This upright carries the wand drive and the fan motor of a toy bubble machine, 50,000 a year, and must fit a carton 170 mm wide. Measured from its foot, two angle brackets, 10 mm apart, hold it from opposite sides with 2.2 mm holes at 12.5 and 17.5 mm; on the face between them a 10 mm wide steel strip, which ends 2.5 mm past the centreline, has holes at 47.5 and 52.5 mm and the fan motor's holder at 97.5 and 127.5 mm, all on the centreline and for 2 mm screws. Children should be able to shift each of these in 5 mm steps, soap will splash on it, and a 3 N knock on the strip's load, 92 mm out from the centreline, tries to peel the strip off the face.

Moving things in 5 mm steps asks for a row of holes on each of the three used faces, so I put 30 in each, from 2.5 to 147.5 mm. The post is 150 mm long, which lets the fan go 20 mm higher and still fits the carton.

The strip pivots on its short end, so the knock pulls about 3 x 94.5 / 2.5 = 113 N, or 57 N on each of its two screws. They need thread, so the front web is 4 mm thick and the sides 3.95 mm, about two screw diameters. The pilot holes narrow to 1.5 mm.

A solid 10 x 10 mm bar would cool slowly and sink. The back is therefore open, with five bays 6 mm deep between 1.6 mm cross ribs. ABS takes tapping screws well and stands soap splashes. The mould's core forms the bays and the web holes, and two slides form the side holes.

CAD program (build123d, mm):

```python
"""Post. Lies along x with its web's outside on z = 0; open at the back."""

import math
from build123d import *

GRID = 5
PILOT_END = 1.5
DRAFT = 1
SLOPE = math.tan(math.radians(DRAFT))
PIN_SLOPE = 0.6 * SLOPE  # of the pins that form the screw holes
POST_W, POST_L = 10, 150
POST_WEB, POST_SIDE, POST_BAYS, POST_RIB = 4, 3.95, 5, 1.6
POST_HOLES = [GRID / 2 + GRID * k for k in range(POST_L // GRID)]
UP = (Align.CENTER, Align.CENTER, Align.MIN)


def slab(x, y, root, tip, corner=0, mode=Mode.ADD):
    """A drafted block or pocket over the spans x and y at height root, narrowing toward tip."""
    with BuildSketch(Plane.XY.offset(root)) as outline:
        with Locations((sum(x) / 2, sum(y) / 2)):
            Rectangle(abs(x[1] - x[0]), abs(y[1] - y[0]))
        if corner:
            fillet(outline.vertices(), corner)
    face = outline.sketch.face()
    extrude(face if tip > root else -face, abs(tip - root), taper=DRAFT, mode=mode)


def cored(d, places, root, tip, axis=(0, 0, 1)):
    """Holes that tapered pins leave from root to tip along axis, d across at the tip."""
    k, depth = axis.index(1), abs(tip - root)
    with Locations(*[Plane((*p[:k], root, *p[k:]), z_dir=Vector(axis) * (tip - root)).location for p in places]):
        Cone(d / 2 + PIN_SLOPE * depth, d / 2, depth, align=UP, mode=Mode.SUBTRACT)


def span(size, middle=0):
    return middle - size / 2, middle + size / 2


with BuildPart() as post:
    slab((0, POST_L), span(2 * POST_W), 0, POST_W)
    Box(3 * POST_L, POST_W, 2 * POST_W, mode=Mode.INTERSECT)
    ribs = [POST_RIB / 2 - 0.3, *[k * POST_L / POST_BAYS for k in range(1, POST_BAYS)], POST_L - POST_RIB / 2 + 0.3]
    for start, end in zip(ribs, ribs[1:]):
        slab((start + POST_RIB / 2, end - POST_RIB / 2), span(POST_W - 2 * POST_SIDE), POST_W, POST_WEB, 0.4, Mode.SUBTRACT)
    cored(PILOT_END, [(x, 0) for x in POST_HOLES], POST_WEB, 0)
    for side in (-1, 1):
        cored(PILOT_END, [(x, POST_W / 2) for x in POST_HOLES], side * POST_W / 2, side * (POST_W / 2 - POST_SIDE - 0.5), (0, 1, 0))

result = post.part
```
